This part houses a 0.4 kW crane motor's stator and its wiring. Measure from the gear case's pad and the motor's axis.
- Gear case: 140 H7 recess, 3 mm deep; four M6 threads on a 118 mm square.
- Stator: 132.1 mm across, from 24 to 79 mm, entering from the front. It must not turn under 8.2 N m, even 60 degrees warmer.
- Rear shield: 137 mm spigot, seated at 134 mm; four M5 screws on 64.5 mm radius, at 45 degrees.
- Wiring, on one side: terminal board and rectifier (two M4 screws each, 20 and 34 mm apart), earth screw, two lead clips. The tallest is 23 mm.
- Leads: grommet for a 20 mm hole in a 3 mm wall, at 94 mm.
- Lid: flat, 94 x 111 mm, centred at 57 mm and 114 mm out; M5 screws on 82 x 99 mm; 1.5 mm sponge gasket.
- Supply: M16 gland, from below.
- IP54; 3,000 a year.

Barrel and terminal box are one casting, so there is no joint between them to seal. At 3,000 a year a gravity die pays, and A356 keeps the frame light. The barrel tapers by half a degree to leave the die.

The stator is shrunk into a 132 mm bore with 0.1 mm of grip, against a shoulder at 79 mm. The wall round it is about 5 mm. Aluminium outgrows steel by 132 x 60 x 0.000011 = 0.09 mm when hot, which takes back most of that grip, so a 4 mm hole through the wall takes a pin that stops the stator turning.

A pilot at the front and a recess at the rear centre the frame on the gear case and the shield on the frame.

The box has 3 mm walls at its mouth and seven tapped posts for board, rectifier, earth and clips. Its corner pads stand 1 mm above the gasket's seat. The lid is screwed down on metal there, and the sponge is squeezed by a third whatever the fitter's strength.

CAD program (build123d, mm):

```python
"""Motor frame."""

import math
from functools import cache
from build123d import *

DIE_STOCK = 1.1
DRAFT = 1
POCKET_DRAFT = 2
PILOT_PLAY = 0.02
JOINT_X = 53
GASKET_GAP = 0.5
REAR_X = JOINT_X + GASKET_GAP
PAD_H = 22.5
FRAME_X = REAR_X + PAD_H
FRAME_L, BARREL_R, BARREL_DRAFT = 137, 71.5, 0.5  # the barrel tapers to leave its die
FLANGE_R, FLANGE_T, LUG, LUG_R = 73, 9.5, 59, 8
LUGS = [(LUG, LUG), (-LUG, LUG), (-LUG, -LUG), (LUG, -LUG)]
PILOT_D, PILOT_L, REGISTER_D, REGISTER_L = 140, 2.5, 137, 3  # h7 pilot at the flange, H7 recess at the rear end
CORE_R, INNER_RIB_R, GATE_W, LID_POST_R, LID_PAD_R = 67, 4.5, 40, 7, 4
SHIELD_BOLT_R = 64.5
BOX_FACE, BOX_MID, BOX_L, BOX_H, BOX_R, BOX_WALL = 114, 57, 111, 94, 6, 3
LID_GAP = 1
LID_BOLTS = [(a * (BOX_H / 2 - BOX_R), b * (BOX_L / 2 - BOX_R)) for a in (1, -1) for b in (1, -1)]
POST_TOP, POST_R = 81, 4.5  # posts in the box, placed from its middle
BOARD_AT, BOARD_PITCH, RECTIFIER_AT, RECTIFIER_PITCH, EARTH_AT, STATOR_CLIP_AT, BRAKE_CLIP_AT = -19, 20, 21, 34, (-33, -20), (26.5, 10), (-22, 36)
BOARD_POSTS = [(0, BOARD_AT + s * BOARD_PITCH / 2) for s in (1, -1)]
RECTIFIER_POSTS = [(s * RECTIFIER_PITCH / 2, RECTIFIER_AT) for s in (1, -1)]
POSTS = [*BOARD_POSTS, *RECTIFIER_POSTS, EARTH_AT, STATOR_CLIP_AT, BRAKE_CLIP_AT]
LEAD_AT, LEAD_HOLE, LEAD_SEAT_D, LEAD_SEAT = 37, 20, 27, 68.6  # the leads' hole, spot-faced to the wall that its grommet takes
GLAND_D = 16
GLAND_OUT = 73
GLAND_Z = 66
GLAND_FACE = 50
GLAND_PAD_R = 10
STACK_X = 100
STACK_L = 55
STATOR_D = 132
STATOR_PIN_AT = 4
STATOR_PIN_D = 4
TAP_DRILL, CLEAR = {4: 3.3, 5: 4.2, 6: 5, 8: 6.8, 12: 10.2, 16: 14.5}, {4: 4.5, 5: 5.5, 6: 6.6, 8: 9}
THREAD_L, DRILL_L = {4: 9, 5: 12, 6: 11, 8: 13}, {4: 11.5, 5: 14.5, 6: 13.5, 8: 15.5}  # blind holes
UP = (Align.CENTER, Align.CENTER, Align.MIN)


def tan(degrees):
    return math.tan(math.radians(degrees))


def polar(r, degrees):
    return r * math.cos(math.radians(degrees)), r * math.sin(math.radians(degrees))


def bolt_circle(r, count=4, start=45):
    return [polar(r, start + 360 * k / count) for k in range(count)]


def belt(discs):
    """The outline of a belt round discs (x, y, r), given anticlockwise."""
    pairs = list(zip(discs, discs[1:] + discs[:1]))
    ways = [math.degrees(math.atan2(b[1] - a[1], b[0] - a[0]) - math.acos((a[2] - b[2]) / math.dist(a[:2], b[:2]))) for a, b in pairs]
    with BuildSketch() as outline:
        with BuildLine():
            for k, (a, b) in enumerate(pairs):
                CenterArc(a[:2], a[2], ways[k - 1], (ways[k] - ways[k - 1]) % 360)
                Line(*[Vector(d[:2]) + polar(d[2], ways[k]) for d in (a, b)])
        make_face()
    return outline.sketch


def turned(*corners):
    """A solid of revolution about z through corners (diameter, z), or (diameter, z, corner radius)."""
    with BuildPart() as body:
        with BuildSketch(Plane.XZ) as section:
            with BuildLine():
                Polyline(*[(c[0] / 2, c[1]) for c in corners], close=True)
            make_face()
            for d, z, r in (c for c in corners if len(c) == 3):
                fillet(section.vertices().sort_by_distance((d / 2, z))[0], r)
        revolve(axis=Axis.Z)
    return body.part


def drafted(outline, start, end, draft=DRAFT, edge=0):
    """An outline at z = start, drawn to z = end with draft, its far edge rounded."""
    with BuildPart() as body:
        with BuildSketch(Plane.XY.offset(start)):
            add(outline)
        extrude(amount=end - start, taper=draft)
        if edge:
            fillet(body.faces().sort_by(Axis.Z)[-1 if end > start else 0].edges(), edge)
    return body.part


def disc(r, at=(0, 0)):
    with BuildSketch() as outline:
        with Locations(at):
            Circle(r)
    return outline.sketch


def blind_hole(d, depth, drill=None, drill_depth=None):
    """A hole from z = 0 downward that ends in a drill's point; a tapped one is drilled narrower and deeper."""
    step = [(drill, -depth), (drill, -drill_depth)] if drill else []
    return turned((0, 0), (d, 0), (d, -depth), *step, (0, -(drill_depth or depth) - (drill or d) / 2 * tan(20)))


def tapped(m):
    return blind_hole(m, THREAD_L[m], TAP_DRILL[m], DRILL_L[m])


def motor_flange_outline(grow=0.0):
    return belt([d for at in LUGS for d in ((*at, LUG_R + grow), (0, 0, FLANGE_R + grow))])


def box_plane(out):
    """A plane across the terminal box, out from the motor's axis: its x points down, its y to the rear."""
    return Plane((-out, 0, BOX_MID), x_dir=(0, -1, 0), z_dir=(-1, 0, 0))


def on_box(places, out):
    """Places (up, rearward) from the middle of the box."""
    return [box_plane(out).location * Pos(-up, along) for up, along in places]


def box_opening(wall, post):
    with BuildSketch() as opening:
        RectangleRounded(BOX_H - 2 * wall, BOX_L - 2 * wall, BOX_R - wall)
        with Locations(*LID_BOLTS):
            Circle(post, mode=Mode.SUBTRACT)
        fillet(opening.vertices(), 3)
    return opening.sketch


def corner_pads(r=LID_PAD_R):
    """Where the lid is screwed down on metal, outside its gasket."""
    with BuildSketch() as pads:
        with GridLocations(BOX_H, BOX_L, 2, 2):
            RectangleRounded(2 * (BOX_R + r), 2 * (BOX_R + r), r)
    return pads.sketch


def barrel_r(z):
    return BARREL_R - (z - FLANGE_T) * tan(BARREL_DRAFT)


def barrel(start, end):
    return turned((0, start), (2 * barrel_r(start), start), (2 * barrel_r(end), end), (0, end))


STATOR_END = STACK_X + STACK_L - FRAME_X
CORES_MEET, SLIDE_W = STATOR_END + 2, BOX_H / 2 + 5


@cache
def frame_casting():
    """The gravity die parts behind the flange; two cores meet behind the stator, and a slide forms the box."""
    end, lip, face, deep = FRAME_L + DIE_STOCK, -PILOT_L - DIE_STOCK, BOX_FACE + DIE_STOCK, BOX_FACE - BOX_H / 2
    lean = deep * tan(DRAFT)
    with BuildSketch() as root:
        RectangleRounded(BOX_H + 2 * lean, BOX_L + 2 * lean, BOX_R + lean)
    with BuildSketch() as pad:
        with Locations((BOX_H / 2, GLAND_Z - BOX_MID)):
            RectangleRounded(2 * (GLAND_FACE + DIE_STOCK + 0.7 - BOX_H / 2), 2 * GLAND_PAD_R + 6, 3)
    with BuildSketch() as flange:  # with a flat underneath for the gate
        add(motor_flange_outline())
        Rectangle(GATE_W, FLANGE_R, align=(Align.CENTER, Align.MAX))
    with BuildSketch() as rear_core:
        Circle(CORE_R)
        with Locations(*bolt_circle(SHIELD_BOLT_R)):
            Circle(INNER_RIB_R, mode=Mode.SUBTRACT)
        fillet([v for v in rear_core.vertices() if abs(v.Y) > 1], 3)
    with BuildPart() as ramp:  # beside the box the flange's back has draft for the slide
        with BuildSketch(Plane.XZ):
            Polygon((-FLANGE_R, FLANGE_T), (-BOX_H / 2, FLANGE_T), (-BOX_H / 2, FLANGE_T + 0.7), align=None)
        extrude(amount=SLIDE_W, both=True)
        add(drafted(flange.sketch, FLANGE_T, 2 * FLANGE_T), mode=Mode.INTERSECT)
    with BuildPart() as room:
        add(box_plane(face) * drafted(box_opening(BOX_WALL, LID_POST_R), 0, -deep, 1.3))
        add(barrel(-FLANGE_T, end), mode=Mode.SUBTRACT)
        for place in on_box(POSTS, POST_TOP + DIE_STOCK):
            add(place * turned((0, 0), (2 * POST_R, 0), (2 * POST_R + 2, -22), (0, -22)), mode=Mode.SUBTRACT)
    with BuildPart() as frame:
        add(barrel(-FLANGE_T, end))
        add(box_plane(face) * drafted(root.sketch, -deep, 0))
        fillet(frame.faces().sort_by(SortBy.AREA)[-1].inner_wires()[0].edges(), 3)
        split(bisect_by=Plane.XY.offset(-DIE_STOCK))
        add([drafted(flange.sketch, FLANGE_T, -DIE_STOCK, 1.5), ramp.part])
        add(drafted(disc(PILOT_D / 2 + DIE_STOCK), -DIE_STOCK, lip, POCKET_DRAFT))
        add(box_plane(face) * drafted(pad.sketch, -deep, GLAND_OUT + GLAND_PAD_R + 2 - face))
        add(room.part, mode=Mode.SUBTRACT)
        seat, cored = STACK_X - FRAME_X - 2, STATOR_D - 2 * DIE_STOCK
        add(turned((0, lip), (2 * CORE_R + 0.8, lip), (2 * CORE_R - 0.8, seat - 4), (cored, seat), (cored - 2.4, CORES_MEET), (0, CORES_MEET)), mode=Mode.SUBTRACT)
        add(drafted(rear_core.sketch, end, CORES_MEET, 1.3), mode=Mode.SUBTRACT)
    return frame.part


def frame_profile():
    """The pilot at the flange; the register at the rear end."""
    return ([(PILOT_D - PILOT_PLAY, 0), (PILOT_D - PILOT_PLAY, 0.5 - PILOT_L), (PILOT_D - 1, -PILOT_L)], [(REGISTER_D, FRAME_L - REGISTER_L), (REGISTER_D, FRAME_L)])


(pilot, register), seat, big = frame_profile(), FRAME_L - REGISTER_L, 3 * LUG + 20
with BuildPart() as frame:
    add(frame_casting())
    add(turned((0, -FLANGE_T), (big, -FLANGE_T), (big, 0), *pilot, (STATOR_D, -PILOT_L), (STATOR_D, STATOR_END), (0, STATOR_END)), mode=Mode.SUBTRACT)
    add(turned((0, seat), *register, (big, FRAME_L), (big, FRAME_L + 2), (0, FRAME_L + 2)), mode=Mode.SUBTRACT)
    split(bisect_by=box_plane(BOX_FACE), keep=Keep.BOTTOM)
    with BuildSketch(box_plane(BOX_FACE)):  # seat of the gasket
        Rectangle(2 * BOX_H, 2 * BOX_L)
        add(corner_pads(), mode=Mode.SUBTRACT)
    extrude(amount=-LID_GAP, mode=Mode.SUBTRACT)
    with Locations(*LUGS):
        Cylinder(CLEAR[6] / 2, FLANGE_T, align=UP, mode=Mode.SUBTRACT)
    with Locations(*[(*at, seat) for at in bolt_circle(SHIELD_BOLT_R)]):
        add(tapped(5), mode=Mode.SUBTRACT)
    with Locations(*on_box(LID_BOLTS, BOX_FACE)):
        add(tapped(5), mode=Mode.SUBTRACT)
    with Locations(*on_box(POSTS, POST_TOP)):
        Cylinder(POST_R + 0.5, 2, align=UP, mode=Mode.SUBTRACT)
        add(tapped(4), mode=Mode.SUBTRACT)
    with Locations(*on_box([(0, LEAD_AT)], LEAD_SEAT)):
        Cylinder(LEAD_SEAT_D / 2, 5, align=UP, mode=Mode.SUBTRACT)
        Cylinder(LEAD_HOLE / 2, 20, mode=Mode.SUBTRACT)
    with Locations(*on_box([(0, STATOR_PIN_AT)], CORE_R)):
        Cylinder(STATOR_PIN_D / 2, 20, mode=Mode.SUBTRACT)
    with Locations(Plane.XZ * Pos(-GLAND_OUT, GLAND_Z, GLAND_FACE)):
        Cylinder(GLAND_PAD_R + 1.5, 2, align=UP, mode=Mode.SUBTRACT)
        Cylinder(GLAND_D / 2, 20, mode=Mode.SUBTRACT)

result = frame.part
```
